One frame carries everything in a child's prosthetic hand, used dry, 100 a year; from the wrist centre, x runs to the fingers, y to the thumb, z to the back. The wrist's nose, 24 mm round and 10 long from x 0.85, has flats 9 mm palmward and 10 mm to each side, an M3 thread at x 5.85 and a 5.1 x 7.6 mm plug ahead; four knuckles 11.4 mm wide turn 90° on one 4 mm pin (its shank ground to 3.9 mm, all but a knurled head 3.5 mm long on the thumb's side) at x 90, z −2, y ±8.2 and ±24.6. M2 screws hold the motor unit on z −7.75 at (41.3, 32) and (41.3, −28), the palm on z −13.5 at (21.5, ±20.5), (68.3, −14.5), (68.3, 18.5) and (49, 31.5), and the back covers on z 5 at (29.5, 33.3), (29.5, −29.3), (68.3, ±31) and (75.5, ±31), while the palm takes 150 N at x 62, the wrist 4 N m and each finger's line 123 N. Dowels of 2 mm place the palm at (27.5, 25) and (69.5, −2) and the front back cover at (77, ±16.4); pegs of 2.5 mm place the rear one at (34.8, 33.3) and (34.8, −29.3).

Motors go in from the back and the lines are reached from the palm, so I leave the frame open on both sides: a neck, 2 mm side walls and a block of finger roots. Ledges, pillars and line channels face several ways. Printing in PA12 powder makes them in one piece, without a tool.

The neck leaves about 4.5 mm of nylon round the nose. The nose's flats carry the twist, and the M3 screw draws its palm flat against the frame.

Between the knuckles stand cheeks 4.5 mm thick. The three on the thumb's side are reamed to 3.96 mm for the pin, and the far two stay as printed at 4.1 mm, so that the pin slides in easily. Its bore ends blind. A smooth lobe, 19 mm across and 7 mm high, leaves about 3 mm of nylon behind the middle of that end, where the bare side would leave about 1 mm. Brass inserts take the M2 screws.

The part in FreeCAD (millimetres):

```python
"""Hand chassis."""

import math

import FreeCAD as App
import Part
from FreeCAD import Vector

PLAY = 0.25  # beside printed faces that move or slip in
BOND = 0.1  # glue line
LEAD_IN = 0.3  # at the mouths of bores and pockets
RIM_LAND = 0.8  # in place of a feather edge, where a seam cuts the skin at a slant
DOWEL_D, DOWEL_L, PEG_L, PEG_PLAY = 2, 8, 3, 0.45  # dowels and pegs place the lids and covers
M2, M3 = 2, 3
INSERT_L = {M2: 3}  # brass heat-set inserts, in holes of thread + 1
CLEAR = {M3: 3.4}
BAND_FACE = -0.5
HAND_WALL, NECK_X = 2, 0.9
HAND_ROWS = [  # x, little-finger side, thumb side, palm, back, corner cut and ease at the palm, the same at the back
    (NECK_X, -16.8, 16.8, -16.8, 16.8, 9.8, 7, 9.8, 7),
    (3, -20.3, 19.5, -17.6, 19, 11, 8, 11.5, 8),
    (6, -24, 22.7, -18, 21.8, 12, 8, 13.5, 9),
    (11, -28, 27, -18, 25.5, 11.5, 8, 15, 10),
    (16.5, -30.5, 31, -17.8, 28.5, 10, 7, 14, 9),
    (23, -32, 34.5, -17.8, 37, 8, 5, 11, 6),
    (32, -33, 37, -17.8, 40, 6, 4, 6, 4),
    (45, -33.3, 37.3, -17.8, 40, 5, 3.5, 6, 4),
    (60, -34, 36.5, -17.8, 40, 5.5, 3.5, 6, 4),
    (77, -35, 35.3, -17.8, 40, 6, 4, 6, 4),
    (88, -35, 35, -17.8, 40, 7, 4, 6, 4),
    (97, -33.8, 33.8, -17.8, 40, 8, 4, 6, 4),
]
DECK, SOLE = 5, -13.5  # the faces that take the back covers and the palm; the neck's dome rises above them, and the lobe reaches below
LOBE_AT, LOBE_R, LOBE_HIGH, LOBE_LAND = Vector(85.5, -32.6, -7.5), 9.5, 7, 0.5  # the smooth dome beside the little finger's root: its foot's middle and radius, and its height
KNUCKLE_X, KNUCKLE_Z, KNUCKLE_SIDE, FINGER_PITCH = 90, -2, 35, 16.4
FINGERS = {  # place across the hand in pitches, droop when straight
    "index": (1.5, 7),
    "middle": (0.5, 9),
    "ring": (-0.5, 4),
    "little": (-1.5, 0),
}
BASE_RANGE = 90
KNUCKLE_PIN_D = 4
FAR_BORE, FAR_BORE_END = 4.1, -33.8  # the two far cheeks stay as printed, and the bore ends blind behind the lobe
PRESS, ROOM, SPARE_BEND = 0.04, 0.3, 3  # cheeks under their pin; round a lug; degrees from a joint's range to its stop
GUIDE_D = 2
CHIN_R = 2.3
TENDON_D = 0.6
SPRING_WIRE, SPRING_R, SPRING_LEG = 0.5, 3, 9
LUG_R, LUG_HALF, STOP = 4.5, 5.7, 7.5
GAP, LANE, GUIDE = (-2.85, 2.85), (0, 1.6), (7.5, -5.3)
MOTOR_X, MOTOR_Y, MOTOR_Z, MOTOR_PITCH = 51, 2, 0.75, 11
LANES = {name: MOTOR_Y + k * MOTOR_PITCH for name, k in (("index", 2), ("middle", 0), ("ring", -1), ("little", -2), ("thumb", 1))}
MODULE = 0.5
TEETH = 24
WORM_D = 6.5
WHEEL_R = MODULE * TEETH / 2 + MODULE  # tip
MESH_Z = 9.3
AXLE = Vector(MOTOR_X + MESH_Z, MOTOR_Y, MOTOR_Z - (WORM_D + MODULE * TEETH) / 2)
FACE_W = 3.5
DRUM_R = 3
DRUM_W = 3.2
DRUM_SIDES = {name: -1 if name == "little" else 1 for name in LANES}  # of its wheel, in y
SLED_X = (38, 65.3, 69.5)
SLED_Z = -7.75
NOSE_HALF = 25
SLED_NOSE_Z = -3.75
POST_X = 45
UP, DOWN = Vector(0, 0, 1), Vector(0, 0, -1)
ROOM_X, DOME_X = (13.4, SLED_X[1]), 16.5
TENDON_WAY, TENDON_WAY_W = [(62, -7.2), (88, -11), (88, -4.6), (70, -4.6), (70, -3), (62, -3)], 3  # all that a finger's tendon sweeps
PALM_PROFILE = [(0, -25, 0), (65, -25, 0), (80, -10.5, 2), (92, -9, 4), (96.5, -3, 3), (96.5, 45, 0), (0, 45, 0)]
SLED_SCREWS = [Vector(41.3, MOTOR_Y + side * 30, SLED_Z) for side in (-1, 1)]
PALM_SCREWS = [Vector(x, y, SOLE) for x, y in ((21.5, -20.5), (21.5, 20.5), (68.3, -14.5), (68.3, 18.5), (49, 31.5))]  # the last holds the thumb's root down; a driver passes the bent thumb
BACK_SCREWS = [Vector(29.5, MOTOR_Y + side * 31.3, DECK) for side in (-1, 1)] + [Vector(68.3, side * 31, DECK) for side in (-1, 1)]
GUARD_SCREWS = [Vector(75.5, side * 31, DECK) for side in (-1, 1)]
LEDGE_X, LEDGE_Y, LEDGE_Z, THUMB_BLOCK_X, THENAR_END = 26.5, 17, -6.5, (24, 31), 52.5
PALM_DOWELS = [Vector(x, y, SOLE) for x, y in ((27.5, 25), (69.5, -2))]
GUARD_DOWELS = [Vector(77, side * FINGER_PITCH, DECK) for side in (-1, 1)]
LID_PEG_D, BACK_PEGS = 2.5, [p + Vector(5.3, 0, 0) for p in BACK_SCREWS[:2]]
HEADER_STOP = (1.2, 0.45)  # the shoulder behind the wrist header: thickness and width
PIN_HEADER_L = 7.62  # length of the plastic bar
PIN_HEADER_WIDE = 5.08  # width of the plastic bar
PIN_HEADER_BAR = 2.54  # thickness of the plastic bar along the pins
WASHER_SQUEEZED = 1.35
SPINDLE_X = BAND_FACE + WASHER_SQUEEZED
NOSE_D, NOSE_L, NECK_SCREW_Z = 24, 10, 5
PALM_FLAT, SIDE_FLAT = 9, 10  # of the nose: the hand goes on one way only, and turns it by the side flats


def outline(corners, inset=0.0):
    """A wire through corners (u, v, ease), counter-clockwise, each eased over that length, drawn in by inset."""
    count = len(corners)
    points, eases = [Vector(u, v, 0) for u, v, _ in corners], [c[2] for c in corners]
    ways = [(points[(k + 1) % count] - points[k]).normalize() for k in range(count)]
    for k in range(count):
        a, b = ways[k - 1], ways[k]
        points[k] = points[k] + Vector(-a.y - b.y, a.x + b.x, 0) * (inset / (1 + a.dot(b)))
        if eases[k]:
            eases[k] = max(eases[k] - inset * a.cross(b).z / (1 + a.dot(b)), 0.4)

    def toward(k, j):
        way = points[j] - points[k]
        length = way.Length
        return points[k] + way * (min(eases[k], 0.47 * length) / length)

    edges = []
    for k in range(count):
        after = (k + 1) % count
        if eases[k]:
            curve = Part.BezierCurve()
            curve.setPoles([toward(k, k - 1), points[k], toward(k, after)])
            edges.append(curve.toShape())
        edges.append(Part.makeLine(toward(k, after), toward(after, k)))
    return Part.Wire(edges)


def even(rows, count):
    """Rows at even steps, on curves that pass through the given ones without overshoot."""
    steps = [math.hypot(b[0] - a[0], b[1] - a[1]) for a, b in zip(rows, rows[1:])]
    rates = [[(v - u) / h for u, v in zip(a, b)] for a, b, h in zip(rows, rows[1:], steps)]
    slopes = [rates[0], *([2 * p * q / (p + q) if p * q > 0 else 0 for p, q in zip(a, b)] for a, b in zip(rates, rates[1:])), rates[-1]]
    out = []
    for i in range(count):
        s, k = i * sum(steps) / (count - 1), 0
        while k < len(steps) - 1 and s > steps[k]:
            s, k = s - steps[k], k + 1
        t, h = s / steps[k], steps[k]
        out.append([(1 + 2 * t) * (1 - t) ** 2 * a + t * (1 - t) ** 2 * h * p + t * t * (3 - 2 * t) * b + t * t * (t - 1) * h * q
                    for a, b, p, q in zip(rows[k], rows[k + 1], slopes[k], slopes[k + 1])])
    return out


def across(x, corners, inset=0.0):
    """A section (y, z, ease) square to x."""
    frame = App.Placement(Vector(x, 0, 0), App.Rotation(Vector(1, 1, 1), 120))
    return outline(corners, inset).transformed(frame.toMatrix())


def prism(profile, y0, y1):
    """A side profile (x, z) or (x, z, ease) drawn out from y0 to y1."""
    frame = App.Placement(Vector(0, y0, 0), App.Rotation(Vector(1, 0, 0), 90))
    wire = outline([(*p, 0)[:3] for p in profile]).transformed(frame.toMatrix())
    return Part.Face(wire).extrude(Vector(0, y1 - y0, 0))


def block(xs, ys, zs):
    """A box between two values on each axis."""
    return Part.makeBox(xs[1] - xs[0], ys[1] - ys[0], zs[1] - zs[0], Vector(xs[0], ys[0], zs[0]))


ALL = (-250, 250)


def hand_section(row, inset=0.0):
    x, y0, y1, z0, z1, c, e, d, f = row
    return across(x, [(y1 - c, z0, e), (y1, z0 + c, e), (y1, z1 - d, f), (y1 - d, z1, f), (y0 + d, z1, f), (y0, z1 - d, f), (y0, z0 + c, e), (y0 + c, z0, e)], inset)


def hand_skin(inset=0.0):
    """The hand from neck to knuckles; the back lid and the knuckle guard take the place of its top."""
    return Part.makeLoft([hand_section(row, inset) for row in even(HAND_ROWS, 22)], True, False, False, 8)


def root(name):
    """The frame of a finger's first pivot, with the finger straight."""
    place, droop = FINGERS[name]
    return App.Placement(Vector(KNUCKLE_X, place * FINGER_PITCH, KNUCKLE_Z), App.Rotation(Vector(0, 1, 0), droop))


def lead_ins(points, way, d):
    """Chamfers for the mouths of bores that open toward way."""
    return [Part.makeCone(d / 2 - LEAD_IN, d / 2 + 2 * LEAD_IN, 3 * LEAD_IN, p - way * (2 * LEAD_IN), way) for p in points]


def insert_holes(points, way, size, beyond=2.0):
    depth = INSERT_L[size] + beyond
    return [Part.makeCylinder((size + 1) / 2, depth, p - way * depth, way) for p in points] + lead_ins(points, way, size + 1)


def peg_holes(points, way, d, depth, play=PEG_PLAY):
    """Holes below the points."""
    return [Part.makeCylinder((d + play) / 2, 2 * depth, p - way * depth, way) for p in points] + lead_ins(points, way, d + play)


def pivot_cylinder(radius, y0, y1):
    return Part.makeCylinder(radius, y1 - y0, Vector(0, y0, 0), Vector(0, 1, 0))


def beyond_pivot(y0, y1):
    """The room past a pivot: a butt stop on the back, and half of the bend's wedge on the palm side."""
    back = -7.5 * math.tan(math.radians((BASE_RANGE + SPARE_BEND) / 2))
    return prism([(0, 0), (back, -7.5), (back, -20), (15, -20), (15, 12), (-2.6, 12), (0, STOP)], y0, y1)


def leg_slot():
    """A funnel for one leg of the spring, which bears on its roof."""
    top, end = SPRING_R + SPRING_WIRE / 2, SPRING_LEG + 0.7
    return prism([(-1.5, top), (-end, top), (-end, top - 1), (-1.5, top - 2.6)], GAP[0] - 0.2, GAP[1] + 0.2)


def chin(y0, y1, grow=0.0):
    """What carries the guide pin."""
    a, b = Vector(0, y0, 0), Vector(GUIDE[0], y0, GUIDE[1])
    along = (b - a).normalize() * (CHIN_R + grow)
    side = Vector(-along.z, 0, along.x)
    wire = Part.Wire([
        Part.makeLine(a + side, b + side),
        Part.Arc(b + side, b + along, b - side).toShape(),
        Part.makeLine(b - side, a - side),
        Part.Arc(a - side, a - along, a + side).toShape(),
    ])
    return Part.Face(wire).extrude(Vector(0, y1 - y0, 0))


def fork_room(y0, y1):
    half = LUG_HALF + PLAY
    bent = App.Placement(Vector(0, 0, 0), App.Rotation(Vector(0, 1, 0), BASE_RANGE + SPARE_BEND))
    room = beyond_pivot(y0, y1).cut(pivot_cylinder(LUG_R, y0, y1))
    room = room.fuse(pivot_cylinder(LUG_R + ROOM, -half, half))
    room = room.fuse(chin(-half, half, ROOM).transformed(bent.toMatrix()))
    return room.fuse(leg_slot())


def over_guide():
    """The tendon's middle as it leaves a guide pin."""
    return Vector(GUIDE[0], sum(LANE) / 2, GUIDE[1] + (GUIDE_D + TENDON_D) / 2)


def tendon_start(name):
    """The fingers' tendons leave the tops of their drums forward."""
    return Vector(AXLE.x, LANES[name] + DRUM_SIDES[name] * (FACE_W + DRUM_W) / 2, AXLE.z + DRUM_R)


def tendon_run(name):
    """An upright frame whose x follows a finger's tendon from its drum."""
    start = tendon_start(name)
    run = root(name).multVec(over_guide()) - start
    return App.Placement(Vector(start.x, start.y, 0), App.Rotation(Vector(0, 0, 1), math.degrees(math.atan2(run.y, run.x))))


def both_of(half):
    """From one side of the middle motor to the other."""
    return MOTOR_Y - half, MOTOR_Y + half


def hand_room():
    return hand_skin(HAND_WALL).common(block(ROOM_X, ALL, ALL))


def nose_socket(depth=0.0, grow=0.0):
    """The section that takes the spindle's nose."""
    r, palm, side = NOSE_D / 2 + 0.1 + grow, PALM_FLAT + 0.05 + grow, SIDE_FLAT + grow + PLAY / 2
    a, b = math.acos(palm / r), math.asin(side / r)

    def at(angle):
        return Vector(r * math.cos(angle), r * math.sin(angle), 0)

    wire = Part.Wire([
        Part.Arc(at(a), at((a + b) / 2), at(b)).toShape(),
        Part.makeLine(at(b), at(math.pi - b)),
        Part.Arc(at(math.pi - b), at(math.pi), at(math.pi + b)).toShape(),
        Part.makeLine(at(math.pi + b), at(-b)),
        Part.Arc(at(-b), at(-(a + b) / 2), at(-a)).toShape(),
        Part.makeLine(at(-a), at(a)),
    ])
    frame = App.Placement(Vector(SPINDLE_X + depth, 0, 0), App.Rotation(Vector(0, 1, 0), 90))
    return wire.transformed(frame.toMatrix())


def lobe():
    """Half an ellipsoid about z, on a short land."""
    foot, top = Vector(LOBE_R, 0, 0), Vector(0, 0, LOBE_HIGH)
    low, rim = Vector(0, 0, -LOBE_LAND), Vector(LOBE_R, 0, -LOBE_LAND)
    ellipse = Part.Ellipse(foot, top, Vector(0, 0, 0))
    wire = Part.Wire([
        Part.ArcOfEllipse(ellipse, 0, math.pi / 2).toShape(),
        Part.makeLine(top, low),
        Part.makeLine(low, rim),
        Part.makeLine(rim, foot),
    ])
    return Part.Face(wire).revolve(Vector(0, 0, 0), Vector(0, 0, 1), 360)


def make_room():
    """The hollow of the hand, less all that stands in it."""
    room = hand_room()
    for ys in ((-40, -LEDGE_Y), (LEDGE_Y, 40)):  # ledges for the palm lid's screws
        room = room.cut(block((0, LEDGE_X), ys, (-40, LEDGE_Z)))
    room = room.cut(block(THUMB_BLOCK_X, (LEDGE_Y, 40), (-40, LEDGE_Z)))  # backs the thumb's root
    face = ROOM_X[0] + HEADER_STOP[0]
    room = room.cut(prism([(ROOM_X[0] - 1, -7), (face, -4.2), (face, 4.2), (ROOM_X[0] - 1, 4.2)], -5.5, 5.5))  # backs the wrist header
    for screw, seat, end in zip(BACK_SCREWS, SLED_SCREWS, (POST_X, THENAR_END)):  # a pillar for the back lid, and a shelf for the sled
        x, y = screw.x, screw.y
        room = room.cut(block((x - 3.3, SLED_X[0] - PLAY), sorted((y - math.copysign(3.2, y), 2 * y)), (-40, DECK)))
        room = room.cut(block((x, end), sorted((seat.y - math.copysign(4, y), 2 * y)), (-40, SLED_Z)))
    above = room.common(block(ALL, ALL, (SOLE + RIM_LAND, 60)))
    lowest = min(above.Faces, key=lambda f: f.CenterOfMass.z)
    return room.fuse(lowest.extrude(Vector(0, 0, -2 * RIM_LAND)))


def make_hand_chassis():
    """Neck, side walls and finger roots, open to the back and to the palm."""
    lanes, wheel_room = 2 * FINGER_PITCH - 0.9, (SLED_X[1] - 1, AXLE.x + WHEEL_R + 2 * PLAY)
    chassis = hand_skin().common(prism(PALM_PROFILE, *ALL))
    chassis = chassis.cut(block(ALL, ALL, (-40, SOLE)))
    chassis = chassis.fuse(lobe().transformed(App.Placement(LOBE_AT, App.Rotation(Vector(1, 0, 0), 90)).toMatrix()))

    # the dome's rim keeps a land in place of a feather edge
    dome = Part.Face(hand_section(next(row for row in HAND_ROWS if row[0] == DOME_X), 0.5))
    back = block((DOME_X - 1.5, 120), ALL, (DECK, 60)).cut(dome.extrude(Vector(-3, 0, 0)))

    cuts = [back, make_room()]
    cuts.append(block((SLED_X[0], SLED_X[2] + PLAY), both_of(NOSE_HALF + PLAY), (SLED_NOSE_Z, 60)))  # takes the sled's nose
    for y in LANES.values():
        cuts.append(block(wheel_room, (y - FACE_W / 2 - 2 * PLAY, y + FACE_W / 2 + 2 * PLAY), ALL))
    for name, (lane, _) in FINGERS.items():
        y, start = lane * FINGER_PITCH, tendon_start(name)
        fork = fork_room(max(-FINGER_PITCH / 2, -lanes - y), min(FINGER_PITCH / 2, lanes - y))
        cuts.append(fork.transformed(root(name).toMatrix()))
        way = prism(TENDON_WAY, -TENDON_WAY_W / 2, TENDON_WAY_W / 2).translated(Vector(-start.x, 0, 0))
        cuts.append(way.transformed(tendon_run(name).toMatrix()))
        cuts.append(block(wheel_room, sorted((LANES[name], start.y)), (-40, TENDON_WAY[-1][1])))  # opens the wheel's room into the tendon's way

    knuckle = Vector(KNUCKLE_X, 0, KNUCKLE_Z)
    cuts.append(pivot_cylinder((KNUCKLE_PIN_D - PRESS) / 2, -FINGER_PITCH / 2, 50).translated(knuckle))
    cuts.append(pivot_cylinder(FAR_BORE / 2, FAR_BORE_END, -FINGER_PITCH / 2).translated(knuckle))
    cuts += lead_ins([Vector(KNUCKLE_X, KNUCKLE_SIDE, KNUCKLE_Z)], Vector(0, 1, 0), KNUCKLE_PIN_D)

    cuts.append(Part.Face(nose_socket()).extrude(Vector(NOSE_L, 0, 0)))
    cuts.append(Part.makeLoft([nose_socket(0, LEAD_IN + 0.1), nose_socket(LEAD_IN + 0.2, -0.1)], True, True))
    for grow, depth in ((BOND, NOSE_L + PIN_HEADER_BAR), (-HEADER_STOP[1], NOSE_L + 5)):
        y, z = PIN_HEADER_L / 2 + grow, PIN_HEADER_WIDE / 2 + grow
        cuts.append(block((SPINDLE_X, SPINDLE_X + depth), (-y, y), (-z, z)))
    # the screw that holds the hand on the wrist
    cuts.append(Part.makeCylinder(CLEAR[M3] / 2, -SOLE, Vector(SPINDLE_X + NECK_SCREW_Z, 0, 1.5 * SOLE)))

    cuts += insert_holes(SLED_SCREWS + BACK_SCREWS + GUARD_SCREWS, UP, M2, 1.5)
    cuts += insert_holes(PALM_SCREWS, DOWN, M2, 1.5)
    cuts += peg_holes(PALM_DOWELS, DOWN, DOWEL_D, DOWEL_L - PEG_L, BOND)
    cuts += peg_holes(GUARD_DOWELS, UP, DOWEL_D, DOWEL_L / 2, BOND)
    cuts += peg_holes(BACK_PEGS, UP, LID_PEG_D, PEG_L)
    for tool in cuts:
        chassis = chassis.cut(tool)
    return chassis.removeSplitter()


result = make_hand_chassis()
Part.show(result)
```
